One side of a tracked pool robot needs an outer plate (20,000 a year; the opposite side has the same interfaces but no cable) that carries the running gear and one end of the lifting handle, in sun and chlorinated water. From the robot's centre on the floor, x outward, y along and z up, it meets 8.4 mm wide chassis lugs with upright pilots at x = 158.6, undersides at y = ±84, z = 36 and y = ±70.5, z = 123; it holds 15 x 24 x 5 bearings for rollers at y = ±146, z = 45 and a pulley at y = 0, z = 126 (inner faces x = 177), and for guides at y = ±52, z = 102 (x = 172). The handle's 14 mm pin slides ±39.5 mm at z = 199 and lifts with 105 N, the track draws each roller axle toward the middle with 146 N, and with up to 620 N on the opposite, driven side when the drive stalls, and a 25 mm cable bush enters at y = -62, z = 171. Inside the plate, a catch 80 mm wide locks the pin; its button, 33.4 mm wide, stands in the plate's top edge and is pressed down 12 mm against a 12 mm spring at x = 165.5, y = 0, whose foot is at z = 163. With the catch down the handle can be skewed by up to 13°, and the foot of its arm then sinks into the plate. The guides' axles also reach into 15.3 mm sockets in the end cap, which open at x = 171.8.

Five axles, a slot and four fixing points in one piece call for a moulding; ASA stands the sun. One mould serves both sides of the robot, and the 25 mm cable hole is drilled afterwards in a jig.

The wall is 3 mm, but 2.6 mm at the tips, which lie 0.4 mm below the middle panel, and down to 1.9 mm behind the recesses at the slot's ends, into which the arm's foot sinks. An arched bulge covers the track, and a tower above it holds the handle's slot, 14.7 mm high, with a rail behind its upper edge for the lift.

The axles are hollow stubs of 14.88 mm at the bearings. In a stall on the driven side, the track's 620 N acts on a roller's bearing 9 mm inside the wall: 5.6 N m on a 17.5 mm tube with a 10 mm bore is about 12 MPa. The long, thin tips are the softer part, so three ribs, 19.5 mm deep, run between them, and sixteen gussets stand round each roller axle's root.

Four channels take the chassis' lugs between their cheeks and are screwed up from below. Raised beads, 2.8 mm high, rub on the pool's walls before the panel does.

The model, in build123d:

```python
"""Cable side plate."""

from functools import cache
from math import acos, asin, atan2, cos, degrees, hypot, pi, radians, sin, tan
from build123d import *

WALL = 3
DRAFT, FINE, SHUT = 1, 0.6, 3  # degrees; the last where a mould's halves shut on each other
COVE = 1.2
RIB_COVE = 0.6
SLOPE = 62
CAP_X = 157
LEDGE_Z = 103.5
PLATE_IN, PLATE_RIM, PLATE_X, TOWER_X = CAP_X, 186.6, 191.5, 176.5
ARCH_R, ARCH_TOP, TIP_R, FENDER_Z = 165, 160, 21, 84
TOWER_Z, TOWER_Y, TOWER_R = 235, 52, 14
BEAD_W, BEAD_H, FENDER_LIP = 7, 2.8, 5.5
PIVOT_Z, SLOT_Y, SLOT_H = 199, 39.5, 14.5
RECESS_R, RECESS_Y, RECESS_X = 14, 22, 170.3
NOTCH_Y, NOTCH_Z = 17, 211
CABLE_Y = -62
CABLE_Z = 171
SLEEVE_D = 25
PLATE_SCREWS = [(s * y, z) for y, z in ((84, 36), (70.5, 123)) for s in (1, -1)]  # upright; z is the underside of the chassis' lug
LUG_X = 158.6
LUG_W = 8.4
BRACKET_T = 2
BEAM_X, BEAM_Y, BEAM_STEP = 169, 116.5, 10  # the ribs that carry the rollers' axles
GUSSETS, GUSSET_H = 16, 4  # round the root of each of those axles
AXLE_Y, AXLE_Z = 146, 45
TRACK_W = 19
BAND = 3
LUG_H = 6
LUGS, WHEEL_TEETH = 44, 27
PULLEY_TEETH, DRIVE_Z = 19, 126
GUIDE_Y, GUIDE_Z, GUIDE_R, TAKE_UP = 52, 102, 19.5, 3.5
BORE = 15
RACE_D = 17.9
BEARING_W = 5
WHEEL_SEAT, GUIDE_SEAT = 177, 172  # inner faces of the bearings; the pulleys' lie with the wheels'
END_FLOAT, GUARD_GAP = 0.1, 1  # of a roller, each way, which props the plates' tips against the tracks' pull; of the guards over the lugs on a pulley
SKEW = 13
OVAL = 44
SHOE_L, SHOE_H = 20, 18  # the slider's flange
COMB_BACK = 168.4
CATCH_Y = 40
BUTTRESS_L, BUTTRESS_T = 10, 2.2  # behind each guide of a catch
SPRING_Z = 163
SHELF_Z = 186
SPRING_D = 12
FRAME_X = 154
UP = (Align.CENTER, Align.CENTER, Align.MIN)
DOWN = (Align.CENTER, Align.CENTER, Align.MAX)
CUT = Mode.SUBTRACT


def lean(depth, angle=FINE):
    return depth * tan(radians(angle))


def side(x, way=1):
    """A plane across the rollers; its sketches are drawn in (y, z)."""
    return Plane((x, 0, 0), x_dir=(0, way, 0), z_dir=(way, 0, 0))


def level(z, way=1):
    return Plane((0, 0, z), x_dir=(1, 0, 0), z_dir=(0, 0, way))


def drafted(outline, plane, depth, angle=DRAFT):
    """The outline, drawn out from the plane, narrowing by the draft."""
    return plane * Solid.extrude_taper(outline.face(), (0, 0, depth), angle)


def end_edges(part, axis, end=-1):
    return part.faces().sort_by(axis)[end].outer_wire().edges()


def figure(*points, radii=()):
    """A polygon; radii lists (corner number, radius)."""
    clockwise = sum((b[0] - a[0]) * (b[1] + a[1]) for a, b in zip(points, points[1:] + points[:1])) > 0
    with BuildSketch() as outline:
        Polygon(*(points[::-1] if clockwise else points), align=None)
        for corner, radius in radii:
            fillet(outline.vertices().sort_by_distance(points[corner])[0], radius)
    return outline.face()


def mirrored(*half, radii=()):
    """A polygon from its right half."""
    return figure(*half, *[(-y, z) for y, z in reversed(half)], radii=[*radii, *[(-1 - k, r) for k, r in radii]])


def oblong(length, width, radius, at=(0, 0)):
    with BuildSketch() as outline:
        with Locations(at):
            RectangleRounded(length, width, radius)
    return outline.sketch


def oval(radius, apart=OVAL, at=(0, 0)):
    with BuildSketch() as outline:
        with Locations(at):
            SlotCenterToCenter(apart, 2 * radius)
    return outline.sketch


def stroke(path, width):
    """A band with round ends along a path."""
    face = Face(Wire(path).offset_2d(width / 2))
    return face if face.normal_at().Z > 0 else -face


def section(*points, radii=()):
    """Half the section of a round piece, in (radius, z)."""
    return Plane.XZ * figure(*points, radii=radii)


def rib(length, height, thickness=1.8):
    """A drafted rib along x that stands on z = 0."""
    with BuildSketch() as outline:
        Rectangle(length, thickness)
    return drafted(outline.sketch, Plane.XY, height, FINE)


def coved(ribs, wall, radius=RIB_COVE):
    """Ribs or teeth that stand on the plane wall, with a cove round their roots."""
    with BuildPart() as part:
        add(ribs)
        with Locations(wall):
            Box(1000, 1000, 2, align=DOWN)
        fillet([e for e in part.edges() if abs(wall.to_local_coords(e.center()).Z) < 0.01 and e.length < 1000], radius)
        split(bisect_by=wall)
    return part.part


def arch_outline(out=0.0):
    """The bulge of a side plate: an arch that runs out into a round tip at each roller."""
    centre, tip = Vector(0, ARCH_TOP - ARCH_R), Vector(AXLE_Y, AXLE_Z)
    turn = atan2((tip - centre).Y, AXLE_Y) + acos((ARCH_R - TIP_R) / (tip - centre).length)
    normal = Vector(cos(turn), sin(turn))
    with BuildSketch() as outline:
        with BuildLine():
            Line((0, AXLE_Z - TIP_R - out), (AXLE_Y, AXLE_Z - TIP_R - out))
            nose = CenterArc(tip, TIP_R + out, -90, 90 + degrees(turn))
            Line(nose @ 1, centre + normal * (ARCH_R + out))
            mirror(about=Plane.YZ)
            CenterArc(centre, ARCH_R + out, degrees(turn), 180 - 2 * degrees(turn))
        make_face()
    face = outline.face()
    return face if face.normal_at().Z > 0 else -face


@cache
def plate_body(inset=0.0):
    """A side plate's bulge and tower; with inset, the room inside them."""
    start = PLATE_IN - inset
    top, foot = TOWER_Z - inset + lean(inset, 3), FENDER_Z - 10
    shoulder = TOWER_Y - (inset - lean(inset, 3)) * tan(radians(SLOPE / 2))
    with BuildPart() as tower:
        add(drafted(mirrored((shoulder + (top - foot) / tan(radians(SLOPE)), foot), (shoulder, top), radii=[(1, TOWER_R - inset)]), side(start), TOWER_X - inset - start, 3))
        fillet([e for e in end_edges(tower, Axis.X) if e.center().Z > foot + 5], 6 - inset)
    with BuildPart() as plate:
        add(drafted(arch_outline(lean(PLATE_X - start, DRAFT) - inset), side(start), PLATE_X - inset - start))
        fillet(end_edges(plate, Axis.X), 4 - inset)
        add(tower.part)
        on_arch = lambda e: abs(hypot(e.center().Y, e.center().Z - ARCH_TOP + ARCH_R) - ARCH_R + inset - 0.4) < 0.6
        fillet([e for e in plate.edges() if on_arch(e) and start + 2 < e.center().X < TOWER_X + 0.5 - inset and e.center().Z > LEDGE_Z], 3 + inset)
    return plate.part


def track_opening():
    """What is left open under the fenders, behind the plate's rim."""
    drop = lean(PLATE_RIM - 100, SHUT)
    return Solid.extrude(Plane.XZ.offset(-250) * figure((100, -40), (PLATE_RIM, -40), (PLATE_RIM, FENDER_Z), (100, FENDER_Z + drop)), (0, -500, 0))


def bead_paths():
    """The rubbing ribs of a side plate."""
    centre, tip, edge = Vector(0, ARCH_TOP - ARCH_R), Vector(AXLE_Y, AXLE_Z), BEAD_W / 2 + 0.5
    turn = atan2((tip - centre).Y, AXLE_Y) + acos((ARCH_R - TIP_R) / (tip - centre).length)
    with BuildLine() as crown:
        CenterArc(centre, ARCH_R - edge - 0.5, 74.5, 31)
    with BuildLine() as corner:
        Line((104, AXLE_Z - TIP_R + edge), (AXLE_Y, AXLE_Z - TIP_R + edge))
        nose = CenterArc(tip, TIP_R - edge, -90, 90 + degrees(turn))
        Line(nose @ 1, nose @ 1 + (nose % 1) * 42)
    with BuildLine() as sickle:
        RadiusArc((94.5, 46), (115.5, 88), 110)
    return [crown.wire(), *[w for path in (corner.wire(), sickle.wire()) for w in (path, path.mirror(Plane.YZ))]]


def recess(grow, floor, angle):
    """The ramp round an end of the slot, into which the arm's foot sinks when the handle is skewed; with grow, the wall behind it."""
    far, half = SLOT_Y + RECESS_R + grow, RECESS_R + grow
    outline = figure((10, PIVOT_Z - half), (far, PIVOT_Z - half), (far, PIVOT_Z + half), (10, PIVOT_Z + half), radii=[(1, half - 0.3), (2, half - 0.3)])
    with BuildPart() as ramp:
        add(drafted(outline, side(TOWER_X - grow, -1), TOWER_X - grow - floor, angle))
        split(bisect_by=Plane((TOWER_X - grow, -RECESS_Y, 0), z_dir=(1, -lean(1, SKEW), 0)))
        mirror(about=Plane.XZ)
    return ramp.part


def handle_slot():
    return drafted(oval(SLOT_H / 2 + 0.1, 2 * SLOT_Y, (0, PIVOT_Z)), side(TOWER_X, -1), 9)


def stub_axle(seat, beyond, play=0.1):
    """A hollow axle on a side plate's inner face; a 6802 bearing slips on toward the shoulder, since the load never turns on its inner ring"""
    shoulder, radius = PLATE_X - WALL - seat - BEARING_W - play, BORE / 2 - 0.06
    land, tip = shoulder + BEARING_W + 2 * play - 0.5, shoulder + BEARING_W + beyond
    with BuildPart() as axle:
        revolve(section((0, -1), (BORE, -1), (BORE, 0), (RACE_D / 2 - 0.2 + lean(shoulder), 0), (RACE_D / 2 - 0.2, shoulder), (radius, shoulder), (radius, land),
                        (radius - lean(tip - land), tip - 0.4), (radius - 0.5, tip), (5 + lean(tip + 1), tip), (5, 0), (0, 0), radii=[(3, COVE), (10, COVE)]))
    return axle.part


def bracket():
    """A channel from a side plate's inner face to the chassis; it takes a lug between its cheeks, and is screwed up against it. y = 0 under the lug"""
    length = PLATE_X - WALL + 0.5 - FRAME_X - 0.3
    middle = BRACKET_T / 2 + lean(WALL + LUG_X - FRAME_X)
    root = BRACKET_T + 2 * lean(length - LUG_X + FRAME_X)
    with BuildPart() as part:
        with Locations((0, -BRACKET_T / 2)):
            add(rib(LUG_W + 2 * root + 0.6, length, root))
        with Locations(*[Location((way * (LUG_W / 2 + 0.3 + middle), 4.5), 90) for way in (1, -1)]):
            add(rib(12, length, root))
        fillet([e for e in part.edges() if e.length > length - 1 and abs(e.center().X) < LUG_W / 2 + 1 and abs(e.center().Y) < 1], 1)
        with Locations((0, -BRACKET_T / 2, PLATE_X - WALL + 0.5 - LUG_X)):
            Cylinder(2.25, 2 * BRACKET_T, rotation=(90, 0, 0), mode=CUT)
    return part.part


def track_guard(way):
    """An arc over the pulley, one lug's pitch long; it leaves the track less room to lift than its teeth are high"""
    radius = PULLEY_TEETH * PITCH / 2 / pi + BAND / 2 + LUG_H + GUARD_GAP + 1
    with BuildLine() as path:
        CenterArc((0, DRIVE_Z), radius, 90 - way * 18, -way * 3 * 360 / PULLEY_TEETH)
    return drafted(stroke(path.wire(), 2), side(PLATE_X - WALL + 0.5, -1), TRACK_W + 2, FINE)


def beam():
    """Three deep ribs, tied by four short ones, that carry the rollers' axles"""
    depth = PLATE_X - WALL + 0.5 - BEAM_X
    with BuildPart() as ribs:
        with Locations(side(BEAM_X + depth, -1)):
            add(drafted(oblong(2 * BEAM_Y, 2 * BEAM_STEP + 1.8, 0.5, (0, AXLE_Z)), Plane.XY, depth, FINE))
        for near, far in ((-30, 30), (30, BEAM_Y - 0.9), (0.9 - BEAM_Y, -30)):
            with Locations(side(BEAM_X + depth, -1)), Locations([((near + far) / 2, AXLE_Z + way * BEAM_STEP / 2) for way in (1, -1)]):
                add(drafted(oblong(far - near - 1.8, BEAM_STEP - 1.8, 2 * RIB_COVE), Plane.XY, depth, -FINE), mode=CUT)
    return ribs.part


@cache
def make_side_plate():
    inside, tower_inside = PLATE_X - WALL, TOWER_X - WALL
    with BuildPart() as plate:
        add(plate_body())
        with BuildSketch(side(PLATE_X)):  # the tips lie a little below the middle panel
            with GridLocations(2 * 205, 1, 2, 1), Locations((0, 22)):
                Circle(116)
        extrude(amount=-0.4, mode=CUT)
        for path in bead_paths():
            with BuildPart():
                extrude(side(inside) * stroke(path, BEAD_W), WALL + BEAD_H)
                fillet(faces().sort_by(Axis.X)[-1].edges(), BEAD_H)
        with BuildPart():  # a lip along each fender's edge
            add(drafted(arch_outline(lean(PLATE_X - PLATE_IN, DRAFT) + 0.7), side(PLATE_IN), inside - PLATE_IN))
            with Locations((PLATE_IN, 0, FENDER_Z)):
                Box(2 * PLATE_X, 4 * AXLE_Y, FENDER_LIP, align=UP, mode=Mode.INTERSECT)
        add(plate_body(WALL), mode=CUT)
        with BuildPart(mode=CUT):  # the free-standing ribs are cored from behind, above the beam
            add([drafted(stroke(path, 2.6), side(inside), 1.6, 10) for path in bead_paths()[3:]])
            split(bisect_by=level(AXLE_Z + BEAM_STEP + 2.5))
        add(track_opening(), mode=CUT)
        # handle slot, with a recess round each end
        add(recess(2.4, COMB_BACK, 3))
        with Locations(side(tower_inside + 0.5, -1)):
            with Locations((0, PIVOT_Z + SLOT_H / 2 + 1.8)):
                add(rib(2 * SLOT_Y + 10, tower_inside + 0.5 - COMB_BACK, 4))  # this rail carries the robot; the slider's flange runs behind it
            with Locations((0, PIVOT_Z + SHOE_H / 2 + 1.6)):
                add(rib(2 * SLOT_Y + SHOE_L, 14, 2.9))  # and under this one, so that it can't turn with the pivot's screw
            with Locations(*[Location((way * (NOTCH_Y + 1.1), (NOTCH_Z + TOWER_Z) / 2 - 1.5), 90) for way in (1, -1)]):
                add(rib(TOWER_Z - NOTCH_Z - 0.6, 14, 2.4))  # the cheeks of the button's notch hang the rail from the tower's top
            with Locations(*[Location((way * (CATCH_Y + 1.1), SHELF_Z - 5.5), 90) for way in (1, -1)]):
                add(rib(16, tower_inside - PLATE_IN))  # the catch's guides
            with Locations([(way * (CATCH_Y + 1.1 + BUTTRESS_L / 2), SHELF_Z + 1.4) for way in (1, -1)]):
                add(rib(BUTTRESS_L, tower_inside - PLATE_IN, BUTTRESS_T))  # they take the pull of the folded handle
        add(recess(0, RECESS_X, 8), mode=CUT)
        add(handle_slot(), mode=CUT)
        add(drafted(oblong(2 * NOTCH_Y + 0.7, 60, 1.6, (0, NOTCH_Z + 29.65)), side(TOWER_X, -1), 21), mode=CUT)
        with Locations(side(TOWER_X)), Locations((0, 169)):
            Cylinder(4, 0.6, mode=CUT)  # a shallow dimple
        # axles, guards, brackets and ribs
        add(coved([beam(), track_guard(1), track_guard(-1)], side(inside, -1)))
        with Locations(side(inside + 0.5, -1)):
            with Locations([(way * (BEAM_Y + AXLE_Y - 6) / 2, AXLE_Z + k * BEAM_STEP / 2) for k in (-2, -1, 0, 1, 2) for way in (1, -1)]):
                add(rib(AXLE_Y - 4 - BEAM_Y, inside + 0.5 - PLATE_RIM, 2.4))
        with Locations(side(inside, -1)):
            with Locations((AXLE_Y, AXLE_Z), (-AXLE_Y, AXLE_Z)):
                add(stub_axle(WHEEL_SEAT, 9, END_FLOAT))
                with PolarLocations(13, GUSSETS):  # gussets, inside the wheel's flange
                    add(rib(10.4, GUSSET_H, 2.2))
            with Locations((0, DRIVE_Z)):
                add(stub_axle(WHEEL_SEAT, 0.4))
            with Locations((GUIDE_Y, GUIDE_Z), (-GUIDE_Y, GUIDE_Z)):
                add(stub_axle(GUIDE_SEAT, 5))
        with Locations(side(inside + 0.5, -1)), Locations(PLATE_SCREWS):
            add(coved(bracket(), level(0.5)))
        with Locations(side(tower_inside + 1, -1)):  # seat of the catch spring
            with Locations((0, SPRING_Z - 1.1)):
                add(rib(SPRING_D + 5, 15.5, 2.4))
            with Locations(*[Location((way * (SPRING_D / 2 + 1.3), SPRING_Z + 2), 90) for way in (1, -1)]):
                add(rib(7, 15))
    return plate.part


def track_course(pitch, short=0.0):
    """The pitch line: for each wheel its centre, signed radius, and the headings at which the track comes and goes."""
    wheel, pulley, guide = WHEEL_TEETH * pitch / 2 / pi, PULLEY_TEETH * pitch / 2 / pi, short - (GUIDE_R + LUG_H + BAND / 2)
    rounds = [(Vector(AXLE_Y, AXLE_Z), wheel), (Vector(GUIDE_Y, GUIDE_Z), guide), (Vector(0, DRIVE_Z), pulley), (Vector(-GUIDE_Y, GUIDE_Z), guide), (Vector(-AXLE_Y, AXLE_Z), wheel)]
    heads = [atan2((b - a).Y, (b - a).X) - asin((q - p) / (b - a).length) for (a, p), (b, q) in zip(rounds, rounds[1:] + rounds[:1])]
    return [(centre, radius, heads[k - 1], heads[k]) for k, (centre, radius) in enumerate(rounds)]


def track_edges(pitch, out=0.0, short=TAKE_UP):
    """Arcs and straights of the track, out from its pitch line; unstretched, it falls short of the guides."""
    at = lambda centre, radius, head: centre + Vector(sin(head), -cos(head)) * (radius + out)
    course, edges = track_course(pitch, short), []
    for (centre, radius, come, go), following in zip(course, course[1:] + course[:1]):
        wrap = (go - come) % (2 * pi) if radius > 0 else -((come - go) % (2 * pi))
        edges.append(Edge.make_three_point_arc(*[at(centre, radius, come + wrap * f) for f in (0, 0.5, 1)]))
        edges.append(Edge.make_line(at(centre, radius, go), at(*following[:3])))
    return edges


def track_pitch():
    pitch = 6.5
    for _ in range(8):
        pitch = sum(edge.length for edge in track_edges(pitch, short=0)) / (3 * LUGS)
    return pitch


PITCH = track_pitch()  # of the stretched track, and of the wheels

with BuildPart() as plate:
    add(make_side_plate())
    with Locations(side(TOWER_X)), Locations((CABLE_Y, CABLE_Z)):
        Cylinder(SLEEVE_D / 2, 8, mode=CUT)

result = plate.part
```
